- Small shaft inside a robot wrist. It takes torque from a mitre gear and drives the tool flange's wheel: 5.3 N·m at peak, 610 rpm, in grease.
- Datum: the mitre gears' apex, with distances along the shaft.
- Mitre gear: 8 mm bore, from 7 to 20 mm, with a 3 mm cross pin at 15.5 mm.
- Three ball bearings, 10 × 22 × 6 mm, start at 20, 44 and 50 mm.
- Wheel: 87 teeth, module 0.8, 20°, profile shift −0.2, on 40.8 mm centres, with its face from 58 to 68 mm.
- The shaft goes in from the mitre end, through a 19 mm bore that stops at 68.5 mm.
- 40 a year; tooth flanks stay unground.

The centre distance leaves 15 teeth for this end. Fewer than 17 would be undercut, so the profile is shifted by +0.2, which matches the wheel. The root circle is then 10.3 mm, barely over the 10 mm bearing journal. A separate gear would have no wall left, so the teeth are cut on the shaft.

The bearings and the mitre gear slide on from the other end, over steps of 10 and 8 mm. The 13.9 mm tip circle passes the 19 mm bore. The teeth run from 56 to 68 mm and cover the wheel's face.

A tooth load of 950 N, 10 mm beyond the front bearing's middle, bends the journal to about 96 MPa. Twist at the pin hole adds up to roughly 80 MPa there.

The shaft is turned on a centre and hobbed from 16MnCr5. Only the teeth are case-hardened, so the thin, cross-drilled end stays tough. Journal and gear seat are ground.

The part in CadQuery (millimetres):

```python
"""J6 shaft."""

import math
import cadquery as cq


class Gear:
    """A spur gear; shift and the thinning of its teeth are parts of the module."""

    def __init__(self, module, teeth, shift, thinning):
        self.module = module
        self.teeth = teeth
        self.shift = shift
        self.thinning = thinning


def polar(radius, degrees):
    return radius * math.cos(math.radians(degrees)), radius * math.sin(math.radians(degrees))


def pin_hole(z, d, across):
    """For a cross pin, through a shaft or hub that lies along z."""
    return cq.Workplane("YZ", origin=(0, 0, z)).circle(d / 2).extrude(across / 2, both=True)


TIGHT = 0.012  # of a shaft in a hub; the fit centres the gear, and a cross pin drives it
M5 = 0.01
J6_PINION = Gear(0.8, 15, shift=0.2, thinning=0.04)
BEARING_6900 = (10, 22, 6, 13.8)


def tip(gear):
    return gear.module * (gear.teeth + 2 + 2 * gear.shift)


SHAFT_BEARINGS = (20, 44, 50)
MITRE_BORE = 8
MITRE_TOE = 7
MITRE_BACK = 20
WRIST_PIN = (3, 16)
MITRE_PIN_Z = 15.5
J6_WHEEL_X = 58
J6_WHEEL_W = 10

MITRE_PIN_HOLE = pin_hole(MITRE_PIN_Z, WRIST_PIN[0], MITRE_BORE + 0.4)
J6_TEETH = (SHAFT_BEARINGS[-1] + BEARING_6900[2], J6_WHEEL_X + J6_WHEEL_W)


def turn_shaft(edge):
    """The turned blank, its outer corners broken by edge."""
    start = MITRE_TOE + 1
    z0, z1 = J6_TEETH
    mitre = (MITRE_BORE + TIGHT) / 2
    bearing = (BEARING_6900[0] + M5) / 2
    top = tip(J6_PINION) / 2
    return (
        cq.Workplane("XZ")
        .polyline([
            (0, start),
            (mitre - edge, start), (mitre, start + edge), (mitre, MITRE_BACK),
            (bearing - edge, MITRE_BACK), (bearing, MITRE_BACK + edge), (bearing, z0),
            (top - edge, z0), (top, z0 + edge), (top, z1 - edge), (top - edge, z1),
            (0, z1),
        ])
        .close()
        .revolve(360, (0, 0), (0, 1))
    )


def cut_teeth(body, gear, z0, z1):
    """Involute gaps, 20 degrees, with a tooth on +x."""
    module, teeth, shift, thinning = gear.module, gear.teeth, gear.shift, gear.thinning
    pitch, pressure = module * teeth / 2, math.radians(20)
    base, root, top = pitch * math.cos(pressure), pitch - (1.25 - shift) * module, pitch + (1.1 + shift) * module
    involute = lambda a: math.tan(a) - a
    half_gap = lambda r: math.degrees((math.pi / 2 + thinning - 2 * shift * math.tan(pressure)) * module / (2 * pitch) - involute(pressure) + involute(math.acos(min(base / r, 1))))
    foot = max(base, root + 0.3 * module)
    middle = (foot + top) / 2
    at_foot, at_middle, at_top = half_gap(foot), half_gap(middle), half_gap(top)
    gap = (
        cq.Workplane("XY", origin=(0, 0, z0))
        .moveTo(root, 0)
        .lineTo(*polar(root, at_foot / 2))
        .lineTo(*polar(root + 0.3 * module, at_foot))
        .lineTo(*polar(foot, at_foot))
        .threePointArc(polar(middle, at_middle), polar(top, at_top))
        .lineTo(top + module, 0)
        .lineTo(*polar(top, -at_top))
        .threePointArc(polar(middle, -at_middle), polar(foot, -at_foot))
        .lineTo(*polar(root + 0.3 * module, -at_foot))
        .lineTo(*polar(root, -at_foot / 2))
        .close()
        .extrude(z1 - z0)
    )
    for i in range(teeth):
        body = body.cut(gap.rotate((0, 0, 0), (0, 0, 1), (i + 0.5) * 360 / teeth))
    return body


shaft = turn_shaft(edge=0.3)
shaft = cut_teeth(shaft, J6_PINION, *J6_TEETH)
shaft = shaft.cut(MITRE_PIN_HOLE)

result = shaft
```
